- Holds the stator, rear rotor bearing and brake of a 500 W robot joint motor, and leads its heat to the housing.
- Datum: front face, where a bearing plate with a 68.9 mm spigot closes the motor.
- Stator: steel, 69.09 mm outside, from 7.5 to 33.5 mm back, windings 4 mm longer at each end. It must stay tight when hot.
- Bearing 25 × 37 × 7 mm, from 38.5 mm back.
- Housing: 94 mm bore, with a seat 4 mm back and a 76 mm neck behind it. Twelve M4 screws on an 84 mm circle, the first at 15°, clamp the stack.
- Brake: 47.5 mm back, 32 mm spigot, three M3 on a 49 mm circle at 60°, 180° and 300°.
- Encoder mount: 57 mm bore, seat 45.5 mm back, three M3 studs on a 66 mm circle at the same angles, a 2 mm dowel at 30° and radius 34.5 mm.
- Motor plug passes out at 120°, needing 16 mm.
- 600 a year.

The stator needs a tight, heat-conducting seat in line with the bearing. A turned 6061-T6 cup gives both.

Its bore is 69.00 mm, 0.09 mm under the stator. Warming the cup by about 57 K opens it that far, so it is heated somewhat more for assembly. Aluminium grows faster than the stator's steel, but the grip lasts to roughly 119 K above room temperature. The wall round the stator is 3 mm, which leaves 0.5 mm to the housing's neck.

A 4 mm front flange is clamped by the twelve screws. The rear floor holds the bearing, and a narrower 32 mm bore behind it centres the brake. A 2 mm high boss, 56.9 mm across, centres the encoder mount.

The holes for the mount's studs are drilled 8 mm deep and tapped 5.8 mm, so the tap has 2.2 mm to run out. They lie over the edge of the motor's room, so only their inner half breaks through the 7 mm floor; the outer half ends in the wall. A 16 mm notch at 120° lets the finished motor leads pass with their plug on.

The model, in CadQuery:

```python
"""Large motor carrier. z runs toward the back, and the front face, the brief's datum, is at z = 52."""

import math
import cadquery as cq

screw = 4
bore = 47  # reducer
unit_circle, unit_screws = 42, 12
plate, collar, carrier_r, floor, back = 52, 56, 37.5, 90.5, 99.5  # bearing plate and motor carrier
stator_r, stack, lead_notch = 34.5, (59.5, 85.5), 16  # motor
bearing, seal = (25, 37, 7), (25, 32, 4)  # rotor shaft
brake_r, brake_circle, brake_screw = 28, 24.5, 3  # brake
pillar_r = 33
PILLAR_ANGLES = (60, 180, 300)
MOTOR_LEAD_ANGLE = 120
PILLAR_STUD = 5
MOUNT_FOOT = 2
MOUNT_SLOT = 8
MOUNT_DOWEL = (2, 8)
MOUNT_DOWEL_ANGLE = 30
BREAK_THROUGH = 1  # how far the pillars' drill runs past the carrier's floor
SLIP = 0.015
BOND = 0.015
PILOT_PLAY = 0.04
PITCH = {3: 0.5}
CLEARANCE = {4: 4.5}
MOUNT_DOWEL_IN = MOUNT_DOWEL[1] - MOUNT_FOOT - 0.5


def polar(r, angle):
    return r * math.cos(math.radians(angle)), r * math.sin(math.radians(angle))


def ring_of(r, count, start=0):
    return [polar(r, start + k * 360 / count) for k in range(count)]


def outline(*points):
    """Corners of a polygon; a third number on a point chamfers it."""
    corners = []
    for i, (u, v, *size) in enumerate(points):
        if not size:
            corners.append((u, v))
            continue
        for a, b, *_ in (points[i - 1], points[(i + 1) % len(points)]):
            t = size[0] / math.hypot(a - u, b - v)
            corners.append((u + t * (a - u), v + t * (b - v)))
    return corners


def drilled(places, z, d, depth):
    return cq.Workplane("XY", origin=(0, 0, z)).pushPoints(places).circle(d / 2).extrude(-depth)


# Radius of the carrier's boss that centres the encoder mount, and the height of the step round it.
boss, step = brake_r + 0.5, back - MOUNT_FOOT
# Inner radius and floor of the carrier's notch, which the motor's plug passes.
notch_r, notch_z = bearing[1] / 2 + 3, stack[1] + 2
# Depth of the thread for a mount's stud, and of the drilled hole, whose inner half opens into the motor's room.
thread_l, hole_l = PILLAR_STUD + 0.8, step - floor + BREAK_THROUGH

_, outer, wide = bearing
rim, relief, seal_r = bore - SLIP, stator_r - 1.5, seal[1] / 2

# Half section (radius, z)
carrier_section = outline(
    (stator_r, plate, 0.5),
    (rim, plate, 0.3),
    (rim, collar, 0.6),
    (carrier_r, collar),
    (carrier_r, step, 0.5),
    (boss - PILOT_PLAY, step),
    (boss - PILOT_PLAY, back, 0.4),
    (seal_r, back, 0.3),
    (seal_r, floor + wide + 0.1),
    (outer / 2 + BOND, floor + wide + 0.1),
    (outer / 2 + BOND, floor, 0.4),
    (relief, floor),
    (relief, stack[1]),
    (stator_r, stack[1]),
)

unit_holes = ring_of(unit_circle, unit_screws, 180 / unit_screws)
brake_holes = [polar(brake_circle, a) for a in PILLAR_ANGLES]
pillar_places = [polar(pillar_r, a) for a in PILLAR_ANGLES]
mount_dowel_at = polar(pillar_r + 1.5, MOUNT_DOWEL_ANGLE)

# Open from the radius notch_r outward.
notch = (
    cq.Workplane("XY")
    .box(40, lead_notch, back - notch_z, centered=(True, True, False))
    .edges("|Z")
    .fillet(MOUNT_SLOT / 2)
    .translate((notch_r + 20, 0, notch_z))
    .rotate((0, 0, 0), (0, 0, 1), MOTOR_LEAD_ANGLE)
)

result = (
    cq.Workplane("XZ")
    .polyline(carrier_section)
    .close()
    .revolve(360, (0, 0, 0), (0, 1, 0))
    .cut(drilled(unit_holes, collar, CLEARANCE[screw], collar))
    .cut(drilled(brake_holes, back, brake_screw, back - floor))
    .cut(drilled(pillar_places, step, 3, thread_l))
    .cut(drilled(pillar_places, step, 3 - PITCH[3], hole_l))
    .cut(drilled([mount_dowel_at], step, MOUNT_DOWEL[0], MOUNT_DOWEL_IN))
    .cut(notch)
)
```
